Closing the rear right arm of a folding quadcopter from below, this piece also stands on the ground, 7.5 mm under the arm, and gives a spring something to hold the arm by. With the hinge's axis and the arm's underside as zero, the arm has a channel 6.2 mm wide, a root raised 3.5 mm to pass over a body floor that lies 3.4 mm up and reaches about 14 mm out, 4.2 mm of free height under its ring round a 5.2 mm post, holes for 1.4 mm screws at 8.8 and 58 mm in bosses that end 5.9 and 2.4 mm up, and a motor cup of 17.4 mm inside diameter at 72 mm, with its floor 7.7 mm up and an end window 3.2 mm wide from 1.7 to 3.0 mm up. Seen from above, the spring's 2.9 mm radius nose bears 160° clockwise from the arm when open and 277° when folded, with 11 N at 5.0 mm from the axis and 25 N at 5.3 mm; the foot takes 4.5 N, and 200,000 are needed yearly.

A foot, a lid and a cam in one ABS moulding save two pieces and their assembly. The lid is 1.1 mm thick and ramps up 3.5 mm near the hinge to clear the body's floor.

Round the post sits a 9.8 mm hub with two lobes, each standing 0.4 mm proud. They lie about 22° inside the two rest positions, so the nose drops behind one at each end and keeps pushing the arm against its stop. To leave, it must climb to 5.3 mm and 25 N.

The foot is hollow, with 1.4 mm sides and a 1.3 mm sole. Above it, a 16.5 mm collar rises to 0.1 mm below the cup's floor, so a landing pushes on that floor and not on the screws.

At the outer end a hook enters the cup's window when the cover slides 0.6 mm outward. Two screws, sunk in wells, then lock it.

CAD program (build123d, mm):

```python
"""Rear right arm cover."""

import math
from functools import cache
from build123d import *

WALL = 1.1
DRAFT = 1.0
RIB_DRAFT = 0.6
GAP, PLAY = 0.1, 0.15
CLEAR_D = 1.6
WELL_D, WELL_BORE, WELL_DEPTH = 5.0, 3.0, 1.3
SPLAY = 30
FRONT_LENGTH, REAR_LENGTH = 76, 72
FRONT_Z, REAR_Z = 33.5, 7.5  # the arms' undersides
FOLD = 117
FLOOR_T = 1.3
POST_D = 5.2
HINGE_PLAY = 0.1
ARM_W = 8.2
ARM_H = 11.5
ARM_WALL = 1.0
RING_D = 11
COVER_SLIDE = 0.6
CUP_D, CUP_DEPTH, CUP_FLOOR = 19.4, 2.6, 1.2
REAR_ROOT_Z, REAR_RAMP = 3.5, (14.5, 18.5)
DIMPLE_X = 8.8
CATCH_W, CATCH_Z = 3.2, (1.7, 3.0)
LAMP_X, LAMP_H = (30.6, 43.2), 4
LEG_X, LEG_TOP, LEG_FOOT, REAR_FOOT = 3.7, (7.2, 9.6), (4.7, 7.4), (5.8, 8.2)
HUB_D, HUB_H, HUB_LEAD = 9.8, 4.2, 0.5
LOBE_D, LOBE_H = 5, 0.4
LEAF_T = 0.5
LEAF_BEND_R = 2.4
LEAF_REST = 0.1
FRONT_DETENT = 180
REAR_DETENT = 190
ALONG_Y = Plane(origin=(0, 0, 0), x_dir=(1, 0, 0), z_dir=(0, -1, 0))  # points are (x, z), height is -y


def polar(r, angle, about=(0, 0)):
    return about[0] + r * math.cos(math.radians(angle)), about[1] + r * math.sin(math.radians(angle))


def lean(height, angle=DRAFT):
    return abs(height) * math.tan(math.radians(angle))


def rect(x0, x1, y0, y1, r=0):
    return [(x0, y0, r), (x1, y0, r), (x1, y1, r), (x0, y1, r)]


def corners(points):
    """Each corner of an outline, with the directions in and out, and its radius."""
    at = [Vector(p[0], p[1]) for p in points]
    return [(b, (b - a).normalized(), (c - b).normalized(), p[2] if len(p) > 2 else 0) for a, b, c, p in zip(at[-1:] + at, at, at[1:] + at[:1], points)]


def inset(points, d):
    """The outline moved inward by d."""
    way = math.copysign(1, sum(a[0] * b[1] - a[1] * b[0] for a, b in zip(points, [*points[1:], points[0]])))
    out = []
    for at, u, v, r in corners(points):
        moved = at + Vector(-u.Y - v.Y, u.X + v.X) * (way * d / (1 + u.dot(v)))
        out.append((moved.X, moved.Y, r and max(r - d * way * math.copysign(1, u.cross(v).Z), 0.2)))
    return out


def outline(points, z=0, plane=Plane.XY):
    """A closed wire through points (x, y) or (x, y, corner radius), at height z over the plane."""
    ends, edges, up = [], [], Vector(0, 0, z)
    for at, u, v, r in corners(points):
        half = math.radians(u.get_angle(v)) / 2
        back = r * math.tan(half)
        ends.append((at - u * back + up, at + (v - u).normalized() * (r / math.cos(half) - r) + up if r else None, at + v * back + up))
    for (a, middle, b), following in zip(ends, ends[1:] + ends[:1]):
        edges += [Edge.make_three_point_arc(a, middle, b)] if middle else []
        edges.append(Edge.make_line(b, following[0]))
    return plane.from_local_coords(Wire(edges))


def prism(points, z0, z1, draft=0, plane=Plane.XY):
    """The outline at z0, drawn to z1 and narrowing by the draft on the way."""
    if not draft:
        return Solid.extrude(Face(outline(points, z0, plane)), plane.z_dir * (z1 - z0))
    return Solid.make_loft([outline(points, z0, plane), outline(inset(points, lean(z1 - z0, draft)), z1, plane)], ruled=True)


def pin(d, at, z0, z1, draft=0, plane=Plane.XY):
    """A round of diameter d at z0, drawn to z1 and narrowing by the draft on the way."""
    base = Plane(plane.from_local_coords((at[0], at[1], z0)), x_dir=plane.x_dir, z_dir=plane.z_dir * math.copysign(1, z1 - z0))
    return Solid.make_cone(d / 2, d / 2 - lean(z1 - z0, draft), abs(z1 - z0), base) if draft else Solid.make_cylinder(d / 2, abs(z1 - z0), base)


def counterbore(at, seat, way, depth, plane=Plane.XY):
    """Room for a screw's head behind its seat, and the clearance hole on the way it points."""
    return [pin(WELL_BORE, at, seat, seat - way * depth, -RIB_DRAFT, plane), pin(CLEAR_D, at, seat, seat + way * (WALL + 0.01), 0, plane)]


def arm_length(front):
    return FRONT_LENGTH if front else REAR_LENGTH


def arm_angle(front, folded=False):
    """The way a left arm points."""
    return (folded * FOLD - SPLAY) * (1 if front else -1)


def detent_angle(front):
    return FRONT_DETENT if front else REAR_DETENT


def arm_plan(length, z, beam=0, cup=None, ring=None):
    """Ring, beam and motor cup in one outline, each set in by so much."""
    cup, ring = beam if cup is None else cup, beam if ring is None else ring
    half, big, small, blend = ARM_W / 2 - beam, CUP_D / 2 - cup, RING_D / 2 - ring, 1.5 + beam
    centre = Vector(length - math.sqrt((big + blend) ** 2 - (half + blend) ** 2), half + blend, z)
    root, neck = Vector(math.sqrt(small ** 2 - half ** 2), half, z), Vector(centre.X, half, z)
    meet = centre + (Vector(length, 0, z) - centre).normalized() * blend
    middle = centre + ((neck + meet) / 2 - centre).normalized() * blend
    flip = lambda p: Vector(p.X, -p.Y, z)
    return Wire([Edge.make_three_point_arc(flip(root), (-small, 0, z), root), Edge.make_line(root, neck), Edge.make_three_point_arc(neck, middle, meet),
                 Edge.make_three_point_arc(meet, (length + big, 0, z), flip(meet)), Edge.make_three_point_arc(flip(meet), flip(middle), flip(neck)), Edge.make_line(flip(neck), flip(root))])


def under_rear_root(lift=0):
    """The ramp that lets a rear arm's root pass over the body's floor."""
    (near, far), shift = REAR_RAMP, lift / 3
    return prism([(-10, -2), (-10, REAR_ROOT_Z + lift), (near + shift, REAR_ROOT_Z + lift), (far + shift, lift), (100, lift), (100, -2)], -12, 12, 0, ALONG_Y)


def leg(front, wall=0):
    """The leg under a front cup, or the short foot under a rear one."""
    at, foot, ground = arm_length(front) + LEG_X, *((LEG_FOOT, -FRONT_Z) if front else (REAR_FOOT, -REAR_Z))
    ends = [(LEG_TOP, 0.5 + wall), (foot, ground + wall)]
    return Solid.make_loft([outline(inset(rect(at - a / 2, at + a / 2, -b / 2, b / 2, 1.8), wall), z) for (a, b), z in ends], ruled=True)


def root_z(front):
    return 0 if front else REAR_ROOT_Z


def cover_screws(front):
    """Where the cover's screws stand, and the height of the cover's underside there."""
    return [((DIMPLE_X, 0), root_z(front)), ((arm_length(front) - 14, 0), 0)]


def cam_hub(front):
    """The hub of a left cover, with the two lobes that the leaf's nose drops behind: arm open, arm folded."""
    root, nose_r = root_z(front), LEAF_BEND_R + LEAF_T
    lobe, nose = HUB_D / 2 + LOBE_H - LOBE_D / 2, HUB_D / 2 + LEAF_REST + nose_r
    aside = math.degrees(math.acos((lobe ** 2 + nose ** 2 - (nose_r + LOBE_D / 2) ** 2) / (2 * lobe * nose)))
    opened, folded = (detent_angle(front) - arm_angle(front, state) for state in (False, True))
    inward = math.copysign(aside, folded - opened)
    with BuildPart() as hub:
        for d, at in ((HUB_D, (0, 0)), (LOBE_D, polar(lobe, opened + inward)), (LOBE_D, polar(lobe, folded - inward))):
            add([pin(d, at, root + HUB_LEAD, root + HUB_H), pin(d, at, root + HUB_LEAD, root, 45)])
        # a thrust face stands on the body's floor and takes up half of the end play
        add(pin(HUB_D - 2 * HUB_LEAD, (0, 0), root, root - GAP))
    return hub.part


def left_cover(front):
    length, root, inner = arm_length(front), root_z(front), ARM_WALL + 0.15
    centre, collar = length + COVER_SLIDE / 2, CUP_D - 2 * inner - COVER_SLIDE
    with BuildPart() as cover:
        extrude(Face(arm_plan(centre, 0, inner, inner + COVER_SLIDE / 2)), root + WALL, dir=(0, 0, 1))
        if not front:
            add(under_rear_root(WALL), mode=Mode.INTERSECT)
            add(under_rear_root(), mode=Mode.SUBTRACT)
        add(cam_hub(front))
        add(prism(rect(HUB_D / 2 - 1, DIMPLE_X - 2, -0.8, 0.8), root + WALL, root + WELL_DEPTH + WALL, DRAFT))
        # the collar that carries a landing's load to the floor of the cup, and the hook in the cup's window
        top = ARM_H - CUP_DEPTH - CUP_FLOOR - GAP
        add(pin(collar, (centre, 0), WALL, top, 1.5))
        add([pin(collar - 2.4, (centre, 0), WALL, top, -RIB_DRAFT), prism(rect(length - 12, length - 3, -4, 4), WALL, top, -DRAFT)], mode=Mode.SUBTRACT)
        tip, (low, high) = centre + collar / 2, CATCH_Z
        add(prism([(tip - 0.6, low + GAP), (tip + COVER_SLIDE, low + GAP), (tip + COVER_SLIDE, low + 0.8), (tip - 0.6, high)], 0.3 - CATCH_W / 2, CATCH_W / 2 - 0.3, 0, ALONG_Y))
        add(leg(front))
        add(leg(front, ARM_WALL if front else FLOOR_T), mode=Mode.SUBTRACT)
        if front:
            # two posts back the lamp lens
            back = 2 * ARM_WALL + GAP + PLAY - ARM_W / 2
            add([prism(rect(x - 0.7, x + 0.7, back, back + 1.1), WALL, LAMP_H, RIB_DRAFT) for x in (LAMP_X[0] - 0.6, LAMP_X[1] + 0.6)])
        for at, z in cover_screws(front):
            add(pin(WELL_D, at, z + 0.5, z + WELL_DEPTH + WALL, 3))
            add(counterbore(at, z + WELL_DEPTH, 1, WELL_DEPTH + 1), mode=Mode.SUBTRACT)
        bore = POST_D + HINGE_PLAY
        add([pin(bore, (0, 0), root, root + HUB_H, RIB_DRAFT), pin(bore + 0.6, (0, 0), root - GAP, root + 0.4, 45)], mode=Mode.SUBTRACT)
    return cover.part


@cache
def make_rear_left_arm_cover():
    return left_cover(False)


part = make_rear_left_arm_cover()
about = Plane.XZ

with BuildPart() as other:
    mirror(part, about=about)

result = other.part
```
